- One jaw of a pneumatic gripper turns on this pin, through 23° and back in each cycle.
- Datum: the front face of the housing's fork. The fork is 25 mm wide, and nothing may stand out of it.
- Cheeks: 6 mm reamed bores, from 0 to 6.5 mm and from 18.5 to 25 mm.
- Jaw: 6 mm ground bore, centred at 12.5 mm, with a bronze disc of 6.1 mm bore on each side.
- An M3 set screw reaches the pin at right angles, 3.25 mm from the datum, and must stop it from turning and sliding.
- It is pushed in from the back by hand and must come out again for service.
- Load: 410 N from the jaw.
- Greased once in 2 million cycles.
- 2,000 a year.

Long grease intervals call for a hard, fine surface. The pin is 100Cr6, turned from bright bar, hardened to 60 HRC and ground centreless to 5.97 mm. That slides by hand into the 6 mm bores. It is 25 mm long, flush with the fork, with 0.5 mm chamfers to lead it in.

A groove 1.5 mm wide, turned to 5.6 mm, stores grease in the middle of the jaw's bore. It is also the weakest section. With the 410 N taken as one central load over the 12 mm between the cheeks, bending is 1,230 N mm / 17.2 mm³, about 70 N/mm².

The set screw bears on a flat 0.4 mm deep and 4 mm long. The flat is closed at both ends, so it holds the pin lengthways as well as against turning, and any burr from the screw stays below the round surface. The front end has a shallow dimple.

CAD program (build123d, mm):

```python
"""Pivot pin. Along z from its front end; the flat for the set screw faces +y."""

from build123d import *

LEAD_IN = 0.5  # where a pin enters
FORK_W = 25
SLOT_W = 12
PIVOT_D = 6
PIN_D, PIN_DIMPLE_D, PIN_DIMPLE_DEPTH = 5.97, 2.3, 0.15
PIN_FLAT_DEPTH, PIN_FLAT_W = 0.4, 4
PIN_GROOVE_D, PIN_GROOVE_W = 5.6, 1.5  # holds grease in the middle of the jaw's bore
CHEEK_Y = (FORK_W + SLOT_W) / 4


def disc(diameter):
    with BuildSketch() as outline:
        Circle(diameter / 2)
    return outline.sketch


with BuildPart() as pin:
    extrude(disc(PIN_D), FORK_W)
    chamfer(pin.edges().filter_by(GeomType.CIRCLE), LEAD_IN)
    Hole(PIN_DIMPLE_D / 2, PIN_DIMPLE_DEPTH)
    with BuildSketch(Plane.XY.offset(FORK_W / 2)):
        Circle(PIVOT_D / 2)
        Circle(PIN_GROOVE_D / 2, mode=Mode.SUBTRACT)
    extrude(amount=PIN_GROOVE_W / 2, both=True, mode=Mode.SUBTRACT)
    with Locations((0, PIN_D / 2, FORK_W / 2 - CHEEK_Y)):
        Box(PIN_D, 2 * PIN_FLAT_DEPTH, PIN_FLAT_W, mode=Mode.SUBTRACT)

result = pin.part
```
